A preloaded bearing at the tail of a reducer's output shaft has to be clamped and stay clamped. Distances are from the bearing's outer face.

- Shaft thread: M40 × 1, present from 0.5 to 4.5.
- Bearing: 40 × 52 × 7. Only its inner ring, up to about 44 mm across, may be touched; the cage and outer ring do not turn with the shaft.
- A fixed floor lies at 5.5, and the wall round the room is 57 mm across. Both belong to a cover that goes on only after the nut is tightened and locked.
- Tightening torque is 40 N m, applied from the open end.
- It must not work loose under reversing load at up to 600 rpm, yet must come off again with the shaft's thread unharmed.
- Runs in grease. 1,200 a year.

Only 5.5 mm of length is free, so the nut is 5 mm high and leaves 0.5 mm to the fixed floor. It is turned and threaded from C45 hollow bar, then blackened.

A boss 44 mm across and 0.4 mm high bears on the inner ring; the rest of the 48 mm body stays clear of cage and outer ring. Four slots, 6 mm wide and 1.5 mm deep, in the free face take a pronged socket from the open end.

For locking, one radial M3 hole takes a set screw with a soft brass tip, which spares the shaft's thread. It lies 2.3 mm from the free face, over the shaft's thread and midway between two slots.

The part in build123d (millimetres):

```python
"""Locknut; z = 0 is its free face, and it bears on the bearing's outer face at z = 5."""

from build123d import *

EDGE = 0.3  # broken edges
NUT_THREAD = 40
NUT_D, NUT_H = 48, 5
NUT_BOSS_D, NUT_BOSS_H = 44, 0.4  # bears on the inner ring only
NUT_SLOTS, NUT_SLOT_W, NUT_SLOT_DEPTH = 4, 6, 1.5  # in its face, for a pronged socket
SET_SCREW = 3
SET_SCREW_AT = 2.3


def chamfered(corners):
    """An outline of (diameter, z) or (diameter, z, chamfer) corners, as (radius, z) points."""
    plain, points = [Vector(c[0] / 2, c[1]) for c in corners], []
    for k, (corner, here) in enumerate(zip(corners, plain)):
        neighbours = (plain[k - 1], plain[(k + 1) % len(plain)])
        points += [here + (other - here).normalized() * corner[2] for other in neighbours] if len(corner) > 2 else [here]
    return [(p.X, p.Y) for p in points]


def half_section(*corners):
    """The sketch that a round piece is revolved from."""
    with BuildSketch(Plane.XZ) as section:
        with BuildLine():
            Polyline(*chamfered(corners), close=True)
        make_face()
    return section.sketch


with BuildPart() as nut:
    revolve(half_section((NUT_THREAD, 0), (NUT_D, 0, EDGE), (NUT_D, NUT_H - NUT_BOSS_H, EDGE), (NUT_BOSS_D, NUT_H - NUT_BOSS_H), (NUT_BOSS_D, NUT_H), (NUT_THREAD, NUT_H)), Axis.Z)
    with BuildSketch():
        with PolarLocations(NUT_THREAD / 2, NUT_SLOTS, 180 / NUT_SLOTS):
            Rectangle(NUT_D / 2, NUT_SLOT_W)
    extrude(amount=NUT_SLOT_DEPTH, mode=Mode.SUBTRACT)
    with BuildSketch(Plane.YZ):
        with Locations((0, SET_SCREW_AT)):
            Circle(SET_SCREW / 2)
    extrude(amount=NUT_D, mode=Mode.SUBTRACT)

result = nut.part
```
